The turret carries a 130 kg robot's arm on its turning reducer, whose flange has a 440 mm spigot and M16 threads on 482. From the turning axis and that flange's top face, the level shoulder axis lies 285 mm forward and 435 up. Its reducer (spigot 353, sixteen M12 on 374) seats 45 mm left, seen from ahead, and a motor plate (pilot 396, sixteen M10 on 477) 50 right. The turning motor (pilot 114.3, four M12 on 200) stands upright 163 right, 67 back, its face 305 up. Bearings of 165 and 100 mm sit on the turning and motor axes, 94 and 203 up. A balancer pulls forward with 31 kN on a 50 mm pin 700 back, 360 up, its line of pull 373 left. A dog 371 mm ahead pushes a stop 49 high, which in an overrun folds up under about 100 kN. Two urethane pads on M8 studs stop the arm 61.5° behind upright and 77.5° ahead. The drive peaks at 9.8 kN m; 1,500 a year.

So many faces at odd places, 1,500 times a year, call for one casting. Ductile iron suits it, because the balancer bends and twists it at every stroke. It is sand cast round a core package and milled from four sides.

The shoulder sits in a ring, held up by a closed box with 16 mm side walls and 30 at the back. An open web would twist too easily. The box's core is held through a window of 60 by 36 mm in the back wall, with round ends to spare it a notch.

The hard part is the tail arm. The pull runs about 170 mm beside its middle, so 31 kN bends it sideways with 5.3 kN m. I make it a hollow box, tapering to 55 by 104 mm at the pin. I estimate 135 MPa in its wall and 250 at notches, still to be tested.

An overrun puts 100 kN on the dog. Its neck, 59 by 44 mm, then bends with 3.1 kN m and twists with 3.3. I estimate 320 MPa at its surface, about where ductile iron begins to yield. One such blow may bend the dog a little, but should not break it. That too is still to be tested.

To save mass, the skirt is cored in twelve pockets between the bolts. It stays solid under ring and tail arm.

The part in build123d (millimetres):

```python
"""Turret. z = 0 lies on the floor, 295 below the turning reducer's flange face; forward is -y, right is +x."""

import functools
import math
from collections import namedtuple
from build123d import *

SHOULDER_Y, SHOULDER_Z = -285, 730
FLOOR = Location()
STOCK = 3  # machining stock on castings
ROUGH_EDGE = 1.5
CAST_EDGE = STOCK + ROUGH_EDGE  # a chamfer as cast, before its face is milled
SNUG = 0.012  # mean interference of a bearing ring
GAUGE, GAUGE_DEEP = 6, 8  # a reamed hole on either side of each joint takes the gauge pins that set its zero
PITCH = {3: 0.5, 4: 0.7, 5: 0.8, 6: 1, 8: 1.25, 10: 1.5, 12: 1.75, 16: 2, 20: 2.5, 24: 3}
CLEAR = {3: 3.4, 4: 4.5, 5: 5.5, 6: 6.6, 8: 9, 10: 11, 12: 13.5, 16: 17.5, 20: 22}  # ISO 273 medium
CORD, GROOVE_WIDE, GROOVE_DEEP = 3, 4, 2.3  # O-rings in face grooves
AXES = {"X": ((1, 0, 0), (0, 1, 0)), "Y": ((0, 1, 0), (0, 0, 1)), "Z": ((0, 0, 1), (1, 0, 0))}
UP, DOWN = (Align.CENTER, Align.CENTER, Align.MIN), (Align.CENTER, Align.CENTER, Align.MAX)
CUT, ORIGIN = Mode.SUBTRACT, (0, 0, 0)
Seat = namedtuple("Seat", "way at d rise cored island lead", defaults=(0, 0, 0))
Facing = namedtuple("Facing", "way at d cored rise", defaults=(0, STOCK))
Pad = namedtuple("Pad", "way at long wide rise turn", defaults=(STOCK, 0))
Backing = namedtuple("Backing", "way at d rim")  # a flange's far side, faced from its rim in to this diameter
Keyseat = namedtuple("Keyseat", "way at long wide rise turn", defaults=(0,))
Holes = namedtuple("Holes", "way points d depth kind through jig", defaults=("drill", True, False))


def tapped(way, points, d, depth, through=False, jig=False):
    return Holes(way, points, d, depth, "tap", through, jig)


def sunk(way, points, d, depth):
    return Holes(way, points, d, depth, "flat", False)


def gauged(way, point, depth=GAUGE_DEEP, through=False):
    return Holes(way, [point], GAUGE, depth, "ream", through, True)


def heading(way):
    return Vector(AXES[way[1]][0]) * (1 if way[0] == "+" else -1) if isinstance(way, str) else Vector(way).normalized()


def at(way, point=ORIGIN, turn=0):
    """The place whose z axis points that way."""
    across = AXES[way[1]][1] if isinstance(way, str) else None
    return Plane(origin=Vector(point), x_dir=across, z_dir=heading(way)).location * Rot(0, 0, turn)


def polar(radius, angle):
    return radius * math.cos(math.radians(angle)), radius * math.sin(math.radians(angle))


def spot(frame, *point):
    return tuple((frame * Pos(*point)).position)


def aim(frame, way):
    return tuple(Vector(spot(frame, *heading(way))) - frame.position)


def level(axis, height, points):
    """Points of a pattern, at that height along the axis."""
    return [spot(at("+" + axis), u, v, height) for u, v in points]


def circle(diameter, count, start=0, centre=(0, 0), skip=()):
    return [tuple(c + p for c, p in zip(centre, polar(diameter / 2, start + 360 * k / count))) for k in range(count) if k not in skip]


def corners(long, wide, centre=(0, 0)):
    return [(centre[0] + a * long / 2, centre[1] + b * wide / 2) for a, b in ((1, 1), (-1, 1), (-1, -1), (1, -1))]


def oblong(u0, u1, v0, v1, radius=0):
    return [(u0, v0, radius), (u1, v0, radius), (u1, v1, radius), (u0, v1, radius)]


def groove(way, face, bore):
    """Face groove for an O-ring of that bore."""
    return Seat(way, tuple(Vector(face) - heading(way) * GROOVE_DEEP), bore + CORD + GROOVE_WIDE, GROOVE_DEEP, island=bore + CORD - GROOVE_WIDE)


def eased(points):
    """Each corner (u, v, radius) as its start, middle and end; a negative radius is a chamfer."""
    flat, out = [Vector(p[0], p[1]) for p in points], []
    for k, p in enumerate(points):
        here, radius = flat[k], p[2] if len(p) > 2 else 0
        back, on = (flat[k - 1] - here).normalized(), (flat[(k + 1) % len(flat)] - here).normalized()
        half = math.radians(back.get_angle(on)) / 2
        reach = radius / math.tan(half) if radius > 0 else -radius
        middle = here + (back + on).normalized() * (radius / math.sin(half) - radius) if radius > 0 else None
        out.append((here + back * reach, middle, here + on * reach))
    return out


def outline(points):
    """A sketch face through corners (u, v) or (u, v, radius)."""
    if isinstance(points, Face):
        return points
    turns, edges = eased(points), []
    for (start, middle, end), following in zip(turns, turns[1:] + turns[:1]):
        if middle is not None:
            edges.append(Edge.make_three_point_arc(start, middle, end))
        elif (end - start).length > 1e-6:
            edges.append(Edge.make_line(start, end))
        if (following[0] - end).length > 1e-6:
            edges.append(Edge.make_line(end, following[0]))
    return Face(Wire(edges))


def spin(profile, axis="Z", centre=ORIGIN, mode=Mode.ADD):
    """Revolves corners (radius, height) about an axis."""
    revolve(at("+" + axis, centre) * Rot(90, 0, 0) * outline(profile), Axis(centre, AXES[axis][0]), mode=mode)


def slab(shape, axis, start, end, mode=Mode.ADD, frame=FLOOR):
    """Extrudes an outline along an axis; it lies on the next two axes (X: y, z; Y: z, x; Z: x, y)."""
    extrude(frame * at("+" + axis) * Pos(0, 0, start) * outline(shape), end - start, aim(frame, "+" + axis), mode=mode)


def blend(axis, sections, mode=Mode.ADD, ruled=True):
    """Lofts through (height, outline) sections along an axis."""
    loft([at("+" + axis) * Pos(0, 0, height) * outline(shape) for height, shape in sections], ruled=ruled, mode=mode)


def soften(part, radius):
    """Fillets the corners in which the last feature meets the rest."""
    fillet(part.edges(Select.NEW), radius)


def break_rim(part, axis, height, size=CAST_EDGE):
    """Chamfers the rim of the pad that lies at this height along an axis."""
    chamfer(part.faces().filter_by(axis).filter_by_position(axis, height - 0.1, height + 0.1)[0].outer_wire().edges(), size)


def rods(axis, points, diameter, start, end, mode=Mode.ADD):
    with Locations(*[at("+" + axis, p) for p in level(axis, min(start, end), points)]):
        Cylinder(diameter / 2, abs(end - start), align=UP, mode=mode)


def machine(cuts):
    """Takes seats, faces, pads, keyseats and holes out of the part being built."""
    for c in cuts:
        if isinstance(c, Holes):
            with Locations(*[at(c.way, p) for p in c.points]):
                Cylinder(c.d / 2, c.depth, align=DOWN, mode=CUT)
                if c.kind == "tap" and not c.through:
                    Cylinder((c.d - PITCH[c.d]) / 2, c.depth + 3 * PITCH[c.d], align=DOWN, mode=CUT)
                if c.kind == "ream" and not c.through:
                    Cylinder(c.d / 2 - 0.1, c.depth + 1, align=DOWN, mode=CUT)
        elif isinstance(c, (Pad, Keyseat)):
            shape = oblong(-c.long / 2, c.long / 2, -c.wide / 2, c.wide / 2, min(10, c.wide / 2))
            slab(shape, "Z", 0, c.rise + 0.5, CUT, at(c.way, c.at, c.turn))
        elif isinstance(c, Backing):
            slab(Face(Wire.make_circle(c.rim / 2 + 1), [Wire.make_circle(c.d / 2)]), "Z", -STOCK - 1, 0, CUT, at(c.way, c.at))
        else:
            inner, lead = (c.island / 2, c.lead) if isinstance(c, Seat) else (0, 0)
            mouth = [(c.d / 2, c.rise - lead), (c.d / 2 + lead + 0.5, c.rise + 0.5)] if lead else [(c.d / 2, c.rise + 0.5)]
            section = outline([(inner, 0), (c.d / 2, 0), *mouth, (inner, c.rise + 0.5)])
            revolve(at(c.way, c.at) * Rot(90, 0, 0) * section, Axis(c.at, heading(c.way)), mode=CUT)


BEARINGS = {"6802": (15, 24, 5), "6002": (15, 32, 9), "6905": (25, 42, 9), "6906": (30, 47, 9), "6807": (35, 47, 7), "6908": (40, 62, 12), "6010": (50, 80, 16), "6911": (55, 80, 13),
            "6211": (55, 100, 21), "6818": (90, 115, 13), "6826": (130, 165, 18), "32913": (65, 90, 17), "BS2-2209": (45, 85, 28)}
PLUG_D = 8
Motor = namedtuple("Motor", "square flange pilot pilot_long bolts bolt shaft shaft_long key end_screw stator brake long cap rotor swing power")
MAIN = Motor(180, 18, 114.3, 3, 200, 12, 35, 79, 10, 12, 175, 240, 305, 104, 108, 90, 40)
Reducer = namedtuple("Reducer", "carrier spigot flange case_from flange_from flange_to long input ratio")
TURN_GEAR = Reducer(380, 440, 520, 12, 50, 95, 130, 180, 37.3)
SHOULDER_GEAR = Reducer(315, 353, 395, 12, 62, 100, 170, 56, 183)
TURN_BOLTS = circle(482, 16, -67.5, skip=(4, 15))
SHOULDER_BOLTS = circle(374, 16)
Clamp = namedtuple("Clamp", "bore high span")
SMALL_CLAMP = Clamp(22, 38, 34)


def clamp_screws(c, centre=(0, 0), along_u=True):
    return [(centre[0], centre[1] + s * c.span / 2) if along_u else (centre[0] + s * c.span / 2, centre[1]) for s in (1, -1)]


TURN_SEAT = 200  # the first reducer stands here
SPIGOT_SEAL = 122
TURN_GAUGE = (0, 302)
DOG_D, DOG_AT, DOG_TOP = 50, 371, 390
SKIRT = TURN_SEAT + TURN_GEAR.flange_to
RIM_Z = 325
RIM_HIGH = 20
BRIM, DECK, BOLT_FLOOR = 359, 426, 404
RIM_SCREWS = circle(650, 8, 22.5)
GEAR_MODULE, CENTRE_TEETH, TURN_PINION_TEETH = 2.5, 117, 24
TOWER_ANGLE, TOWER_TOP, TOWER_BEARING = 22.5, 600, 498
TOWER = polar(GEAR_MODULE * (CENTRE_TEETH + TURN_PINION_TEETH) / 2, TOWER_ANGLE)
TOWER_BOLTS = circle(MAIN.bolts, 4, 45 + TOWER_ANGLE, TOWER)
CENTRE_BEARING = 389
CENTRE_SEAL = 410
CENTRE_SEAT = BEARINGS["6826"][2] + 1  # the reducer holds the centre gear endwise, so this bearing's outer ring slides in a deeper seat
AXIS_2 = (SHOULDER_Y, SHOULDER_Z)
RING_R, RING_LEFT, RING_RIGHT, WALL_R, WALL_LEFT = 228, -72, 50, 254, 22
HUB_FACE = -145  # the shoulder reducer reaches into the lower arm's hub, toward the balancer's pull; its carrier meets the arm here
SHOULDER_SEAT, SHOULDER_WEB = HUB_FACE + SHOULDER_GEAR.flange_to, 35
PLATE_PILOT = 396
PLATE_SEAL = 410
PLATE_BOLTS = circle(477, 16, 11.25)
TAIL, TAIL_FACE, TAIL_BORE = (700, 655), -350, 50  # the balancer's fixed pivot
SHOULDER_RANGE, OVERRUN = (-60, 76), 1.5  # the buffers stand this far beyond the range
BOSS_HALF = 115
BUFFER_AT = 232
BUFFER_HIGH = 15
SHOULDER_STOPS = [(Pos(0, *AXIS_2) * Rot(end - side * OVERRUN, 0, 0), side) for end, side in zip(SHOULDER_RANGE, (1, -1))]
BUFFER_SEATS = [(aim(f, (0, -s, 0)), spot(f, -34, s * (BOSS_HALF + BUFFER_HIGH), BUFFER_AT)) for f, s in SHOULDER_STOPS]
OUTRIGGER_SCREWS = [(-130, -40), (-130, -100), (-205, -105)]
TURRET_PLUGS = [(150, -110), (-40, 170)]
TURRET_CLAMP = (175, -70)
TURN_SEAL = 448
SHOULDER_GAUGE = Rot(80, 0, 0)
BRIM_BOSSES, BRIM_BOSS = [polar(300, a - 90) for a in (-22, 22)], (34, 16)
BRIM_HOLES = [polar(r, -43) for r in (286, 304)]  # for a user's limit switch dog
SKIRT_POCKET, SKIRT_POCKET_Z = oblong(200, 249, -29, 29), (SKIRT + 44, DECK - 18)
SKIRT_POCKETS = [Rot(0, 0, 22.5 * (k + 0.5)) for k in range(16) if k not in (5, 6, 11, 12)]
WEB_X, WEB_BACK, WEB_WALL, WEB_BACK_WALL = (RING_LEFT + 4, WALL_LEFT - 2), -95, 16, 30
WEB_WINDOW, WEB_WINDOW_Z = (60, 36), 485


def on_axis_2(x, points=((0, 0),)):
    return level("X", x, [(SHOULDER_Y + u, SHOULDER_Z + v) for u, v in points])


TURRET_TAIL_CUTS = [Facing("-X", (TAIL_FACE, *TAIL), 100), Seat("-X", (TAIL_FACE + 50, *TAIL), TAIL_BORE, 50, lead=1), tapped("-X", [(TAIL_FACE + 50, *TAIL)], 16, 34)]
TURRET_CUTS = [
    Holes("+Z", level("Z", BRIM, RIM_SCREWS), CLEAR[6], BRIM - RIM_Z - RIM_HIGH, jig=True),
    Facing("-Z", (0, 0, SKIRT), 530, 430),
    Seat("-Z", (0, 0, SKIRT + 38), TURN_GEAR.spigot, 38, 430, lead=1),
    groove("-Z", (0, 0, SKIRT), TURN_SEAL),
    Seat("-Z", (0, 0, CENTRE_BEARING + CENTRE_SEAT), 165, CENTRE_SEAT, 112, lead=1),
    Seat("-Z", (0, 0, CENTRE_SEAL), 152, 2, 112),
    Seat("-Z", (0, 0, CENTRE_SEAL + 12), 130, 12, 112, lead=1),
    Holes("-Z", level("Z", SKIRT, TURN_BOLTS), CLEAR[16], BOLT_FLOOR - SKIRT),
    *[sunk("+Z", level("Z", top, bolts), 26, top - BOLT_FLOOR)  # round the deck, past tower and tail arm
      for top, bolts in ((DECK, TURN_BOLTS[:3]), (TOWER_TOP + STOCK, TURN_BOLTS[3:5]), (DECK, TURN_BOLTS[5:7]), (DECK + 90, TURN_BOLTS[7:10]), (DECK, TURN_BOLTS[10:13]))],
    Pad("+Z", (*TOWER, TOWER_TOP), 196, 196, turn=TOWER_ANGLE),
    Seat("+Z", (*TOWER, TOWER_TOP - 8), MAIN.pilot, 8, 104, lead=1), groove("+Z", (*TOWER, TOWER_TOP), SPIGOT_SEAL),
    Seat("+Z", (*TOWER, TOWER_BEARING), 99, 26, 88), Holes("+Z", [(*TOWER, TOWER_BEARING + 26)], 100 - SNUG, 26, "skim", False),  # the cast cone above it leads the bearing in
    tapped("+Z", level("Z", TOWER_TOP, TOWER_BOLTS), 12, 25, True),
    Facing("+X", on_axis_2(RING_RIGHT)[0], 2 * WALL_R + 4, 384),
    Seat("+X", on_axis_2(RING_RIGHT - 10)[0], PLATE_PILOT, 10, 384, lead=1),
    Seat("-X", on_axis_2(SHOULDER_SEAT)[0], SHOULDER_GEAR.flange + 4, STOCK, SHOULDER_GEAR.spigot - 10),
    Seat("-X", on_axis_2(SHOULDER_SEAT + SHOULDER_WEB + 1)[0], SHOULDER_GEAR.spigot, SHOULDER_WEB + 1, SHOULDER_GEAR.spigot - 10, lead=1),
    groove("+X", on_axis_2(RING_RIGHT)[0], PLATE_SEAL),
    tapped("-X", on_axis_2(SHOULDER_SEAT, SHOULDER_BOLTS), 12, 25),
    tapped("+X", on_axis_2(RING_RIGHT, PLATE_BOLTS), 10, 18),
    tapped("+Z", level("Z", DECK, OUTRIGGER_SCREWS), 8, 14, jig=True),
    tapped("+Z", level("Z", DECK, clamp_screws(SMALL_CLAMP, TURRET_CLAMP)), 6, 14, jig=True),
    tapped("+Z", level("Z", DECK, TURRET_PLUGS), PLUG_D, 18, True, True),
    *[tapped(way, [point], 8, 16, jig=True) for way, point in BUFFER_SEATS],
    tapped("+Z", level("Z", BRIM, BRIM_HOLES), 8, BRIM - RIM_Z - RIM_HIGH, True, True),
    gauged("+Z", (*TURN_GAUGE, BRIM), BRIM - RIM_Z - RIM_HIGH, True), gauged(aim(SHOULDER_GAUGE, "+Z"), spot(Pos(0, *AXIS_2) * SHOULDER_GAUGE, -28, 0, RING_R)),
]


@functools.cache
def turret_skin():
    with BuildPart() as skin:
        under = RIM_Z + RIM_HIGH
        spin([(0, SKIRT - STOCK), (260, SKIRT - STOCK), (262, under, 8), (338, under), (337, BRIM, 4), (268, BRIM, 12), (264, DECK, 8), (0, DECK)])
        slab([(-480, 640), (-450, 480, 60), (-322, 412, 100), (-316, 355), (WEB_BACK, 355), (WEB_BACK, 520, 80), (-70, 690)], "X", *WEB_X)  # web under the ring
        soften(skin, 8)
        spin([(0, RING_LEFT), (RING_R, RING_LEFT, 4), (RING_R, WALL_LEFT, 4), (WALL_R, WALL_LEFT, 3), (WALL_R, RING_RIGHT + STOCK, -CAST_EDGE), (0, RING_RIGHT + STOCK)], "X", (0, *AXIS_2))
        for frame, side in SHOULDER_STOPS:
            face = BOSS_HALF + BUFFER_HIGH
            slab([(side * face, 150), (side * face, 262, 5), (side * 222, 196, 12), (side * 215, 40)], "X", -63, -5, frame=frame)
            soften(skin, 4)
        spin([(0, DECK - 30), (90, DECK - 30), (88, DECK + 8), (78, DECK + 24, 20), (74, TOWER_TOP - 45, 15), (88, TOWER_TOP - 24), (0, TOWER_TOP - 24)], "Z", (*TOWER, 0))
        slab(oblong(-92, 92, -92, 92, 16), "Z", TOWER_TOP - 25, TOWER_TOP + STOCK, frame=Pos(*TOWER) * Rot(0, 0, TOWER_ANGLE))
        soften(skin, 8)
        break_rim(skin, Axis.Z, TOWER_TOP - 25, ROUGH_EDGE)
        break_rim(skin, Axis.Z, TOWER_TOP + STOCK)
        # The tail arm narrows, so that the upper arm's flange passes it over the back
        blend("Y", [(60, oblong(372, 424, -225, -110, 14)), (190, oblong(368, 495, -224, -126, 16)), (340, oblong(420, 555, -226, -154, 14)),
                    (510, oblong(505, 635, -229, -174, 12)), (TAIL[0], oblong(TAIL[1] - 52, TAIL[1] + 52, -230, -175, 12))], ruled=False)
        soften(skin, 8)
        spin([(0, TAIL_FACE - STOCK), (42, TAIL_FACE - STOCK), (48, -236, 6), (62, -234, 3), (62, -172, 3), (0, -172)], "X", (0, *TAIL))
        soften(skin, 14)
        rods("Z", TURN_BOLTS[13:], 28, BOLT_FLOOR, DECK, CUT)  # cast, as no cutter reaches beside the ring
        spin([(0, RIM_Z - 6), (DOG_D / 2, RIM_Z - 6, 8), (DOG_D / 2, DOG_TOP + 1, 10), (0, DOG_TOP + 1)], "Z", (0, -DOG_AT, 0))  # stop dog
        slab([(-50, -255), (1 - DOG_D / 2, 8 - DOG_AT), (DOG_D / 2 - 1, 8 - DOG_AT), (50, -255)], "Z", under + 1, DOG_TOP)
        for x, y in BRIM_BOSSES:
            spin([(0, BRIM - 1), (BRIM_BOSS[0] / 2 + 1, BRIM - 1), (BRIM_BOSS[0] / 2, BRIM + BRIM_BOSS[1], 6), (0, BRIM + BRIM_BOSS[1])], "Z", (x, y, 0))
    return skin.part


def skirt_pocket():
    with BuildPart() as pocket:
        slab(SKIRT_POCKET, "Z", *SKIRT_POCKET_Z)
        fillet(pocket.edges(), 10)
    return pocket.part


@functools.cache
def turret_room():
    with BuildPart() as room:
        spin([(0, SKIRT - 20), (217, SKIRT - 20), (217, DECK - 18, 8), (104, DECK - 18, 4), (100, CENTRE_BEARING, 3), (58, CENTRE_BEARING), (58, DECK + 20), (0, DECK + 20)])
        with Locations(*SKIRT_POCKETS):
            add(skirt_pocket())
        rods("Z", OUTRIGGER_SCREWS + clamp_screws(SMALL_CLAMP, TURRET_CLAMP), 24, DECK - 26, DECK, CUT)  # bosses keep the tapped holes blind
        spin([(0, 340), (46, 340), (46, TOWER_BEARING + 22), (54, TOWER_BEARING + 30), (54, TOWER_TOP + 20), (0, TOWER_TOP + 20)], "Z", (*TOWER, 0))
        back = WEB_BACK - WEB_BACK_WALL
        slab([(-428, 494, 15), (-305, 432, 20), (back, 432, 12), (back, 550, 10), (-285, 484, 240), (-435, 545, 6)], "X", WEB_X[0] + WEB_WALL, WEB_X[1] - WEB_WALL)
        slab([(*p, WEB_WINDOW[1] / 2) for p in corners(*WEB_WINDOW, (WEB_WINDOW_Z, sum(WEB_X) / 2))], "Y", back, WEB_BACK + 15)
        blend("Y", [(150, oblong(428, 458, -207, -137, 8)), (235, oblong(396, 496, -209, -149, 8)), (340, oblong(436, 540, -212, -168, 8)),
                    (510, oblong(523, 617, -213, -190, 8)), (TAIL[0], oblong(TAIL[1] - 30, TAIL[1] + 30, -213, -192, 8))])
        spin([(0, -252), (26, -252, 6), (32, -224), (44, -216, 6), (44, -130), (0, -130)], "X", (0, *TAIL))
        rods("X", [TAIL], TAIL_BORE - 2 * STOCK, TAIL_FACE - 20, TAIL_FACE + 47)
        mouth, bore, web = SHOULDER_GEAR.flange / 2 + 6, SHOULDER_GEAR.spigot / 2 - STOCK, SHOULDER_SEAT + SHOULDER_WEB
        spin([(0, RING_LEFT - 20), (mouth, RING_LEFT - 20), (mouth, SHOULDER_SEAT - STOCK, 3), (bore, SHOULDER_SEAT - STOCK), (bore, web), (212, web, 8), (212, WALL_LEFT, 8),
              (195, RING_RIGHT - 14), (195, RING_RIGHT + 20), (0, RING_RIGHT + 20)], "X", (0, *AXIS_2))
    return room.part


skin = turret_skin()
room = turret_room()
cuts = TURRET_CUTS + TURRET_TAIL_CUTS

with BuildPart() as part:
    add(skin)
    if room:
        add(room, mode=CUT)
    machine(cuts)

result = part.part
```
